The wires of a small robot arm rise through a hollow reducer in its base. The reducer's inner sleeve has a 25 mm bore and spins at up to 5,700 rpm, and the wires must never touch it. Please design the part that keeps them off it.

Take the reducer's output face, which has a 31.2 mm bore, as datum. The spinning sleeve runs from 1 mm to 52.5 mm below it. The link that is screwed onto this face has a recess 35 mm across and 2.1 mm deep, then a 27 mm H7 bore up to its floor, 9 mm above the datum. The bundle is about 12 mm thick, includes a soft air tube, and twists 170 degrees each way. It bends sideways just above the floor. The space is dry and greasy. We build 1,500 a year.

The lining has to stay clear of a fast sleeve and be kind to moving wires. Acetal is smooth, and it turns cleanly from rod.

The tube is 23 mm outside, which leaves 1 mm all round inside the 25 mm sleeve. Its 20 mm bore gives a 12 mm bundle room to twist. It runs to 58 mm below the output face, 5.5 mm past the end of the sleeve, so the wires leave it clear of the spinning edge.

A collar of 34 × 2 mm lies in the link's recess and is shut in when the link is screwed down, so the tube needs no screws. Above it, a 26.97 mm head 8 mm long centres the tube in the 27 mm bore. At the top the bore opens from 20 to 25 mm over 5 mm, because the wires bend there. This bell mouth is cut in a second chucking. The lower edge is chamfered.

The model, in build123d:

```python
"""Base cable tube."""

import math
from build123d import *

LEFT = (0, 1, 0)
UP = (0, 0, 1)
AHEAD = (1, 0, 0)
STOCK = 1.5  # on cast faces that are machined
SLIP = 0.03
LEAD_IN = 0.5
PITCH = {2.5: 0.45, 3: 0.5, 4: 0.7, 5: 0.8, 8: 1.25}


def polar(r, angle, centre=(0, 0)):
    return centre[0] + r * math.cos(math.radians(angle)), centre[1] + r * math.sin(math.radians(angle))


def spot(out, u, v, w):
    """The point at w along the axis of out, and at u, v on the other two axes."""
    return Vector(w, u, v) if out[0] else Vector(u, w, v) if out[1] else Vector(u, v, w)


def arcs(outline, inset=0):
    """Start, middle and end of each arc of an outline."""
    normals = []
    for (u, v, r), (u2, v2, r2) in zip(outline, outline[1:] + outline[:1]):
        normals.append(math.degrees(math.atan2(v2 - v, u2 - u) - math.acos((r - r2) / math.hypot(u2 - u, v2 - v))))
    found = []
    for (u, v, r), first, last in zip(outline, normals[-1:] + normals, normals):
        sweep_angle = (last - first) % 360 if r > 0 else -((first - last) % 360)
        found.append([polar(r - inset, first + sweep_angle * part, (u, v)) for part in (0, 0.5, 1)])
    return found


def contour(outline, out, w, inset=0):
    points = [[spot(out, u, v, w) for u, v in arc] for arc in arcs(outline, inset)]
    edges = []
    for arc, following in zip(points, points[1:] + points[:1]):
        edges += [Edge.make_three_point_arc(*arc), Edge.make_line(arc[2], following[0])]
    return Wire(edges)


def prism(outline, low, high, out=LEFT, inset=0):
    return Solid.extrude(Face(contour(outline, out, low, inset)), spot(out, 0, 0, high - low))


def oblong(u0, u1, v0, v1, r):
    return [(u0 + r, v0 + r, r), (u1 - r, v0 + r, r), (u1 - r, v1 - r, r), (u0 + r, v1 - r, r)]


def block(x=(-400, 400), y=(-400, 400), z=(-400, 500)):
    return Solid.make_box(x[1] - x[0], y[1] - y[0], z[1] - z[0], Plane((x[0], y[0], z[0])))


def turned(profile):
    """A body of revolution about z, from (diameter, z) corners."""
    return Solid.revolve(Face(Wire.make_polygon([(d / 2, 0, z) for d, z in profile])), 360, Axis.Z)


SPIGOT_ROOM = 19  # width of the face round a spigot
DRILL_POINT = math.tan(math.radians(20)) / 2  # length of a 140 degree point, in diameters
REAM_STOCK, REAM_ROOM, TAP_ROOM = 0.2, 1, 3  # on the diameter; under a reamer; pitches under a tap


def slot_corner(width):
    return min(width / 3, 10)


def cutter(cut):
    """The room that a feature takes."""
    d, depth = cut.d, cut.depth
    if cut.kind == "flats":
        return Plane(cut.at, AHEAD, cut.out).location * block((-d, d), (-d, d), (-depth, 1)).cut(block(y=(-d / 2, d / 2)))
    if cut.kind == "slot":
        return Plane(cut.at, AHEAD, cut.out).location * prism(oblong(-cut.length / 2, cut.length / 2, -d / 2, d / 2, slot_corner(d)), -depth, 2 * STOCK, UP)
    if cut.kind in ("face", "pocket", "spot"):
        side = [(d, 2 * STOCK), (d, -depth), (0, -depth)]
    elif cut.kind == "spigot":
        wide = d + 2 * SPIGOT_ROOM
        side = [(wide, STOCK), (wide, -depth), (d, -depth), (d, 0), (0, 0)]
    elif cut.kind in ("seat", "line"):
        side = [(d + 2 * LEAD_IN, 0), (d, -LEAD_IN), (d, -depth), (0, -depth)]
    elif cut.kind == "sink":
        side = [(d + 2 * LEAD_IN, 0), (0, -d / 2 - LEAD_IN)]
    elif cut.kind == "drill":
        side = [(d, STOCK), (d, -depth), (0, -depth - d * DRILL_POINT)]
    else:
        core, more = (round(d - REAM_STOCK, 1), REAM_ROOM) if cut.kind == "ream" else (d - PITCH[d], TAP_ROOM * PITCH[d])
        side = [(d, STOCK), (d, -depth), (core, -depth), (core, -depth - more), (0, -depth - more - core * DRILL_POINT)]
    return Plane(cut.at, z_dir=cut.out).location * turned([(0, side[0][1]), *side])


def machined(blank, cuts):
    with BuildPart() as piece:
        add(blank)
        for kind in ("face", "spigot", "flats", "slot", "pocket", "seat", "line", "spot", "drill", "ream", "tap", "sink"):
            if tools := [cutter(cut) for cut in cuts if cut.kind == kind]:
                add(tools, mode=Mode.SUBTRACT)
    return piece.part


J1_TUBE_HEAD, J1_TUBE_COLLAR, J1_TUBE_COLLAR_T = 27, 34, 2


def lathe_piece(outside, bore, cuts=()):
    with BuildPart() as piece:
        with BuildSketch(Plane.XZ):
            with BuildLine():
                Polyline(*[(d / 2, z) for d, z in outside + bore[::-1]], close=True)
            make_face()
        revolve(axis=Axis.Z)
    return machined(piece.part, cuts)


J1_TUBE = (
    [(22, -58), (23, -57.5), (23, 0), (J1_TUBE_COLLAR, 0), (J1_TUBE_COLLAR, J1_TUBE_COLLAR_T), (J1_TUBE_HEAD - SLIP, J1_TUBE_COLLAR_T), (J1_TUBE_HEAD - SLIP, 10)],
    [(21, -58), (20, -57), (20, 5), (25, 10)],
)

result = lathe_piece(*J1_TUBE)
```
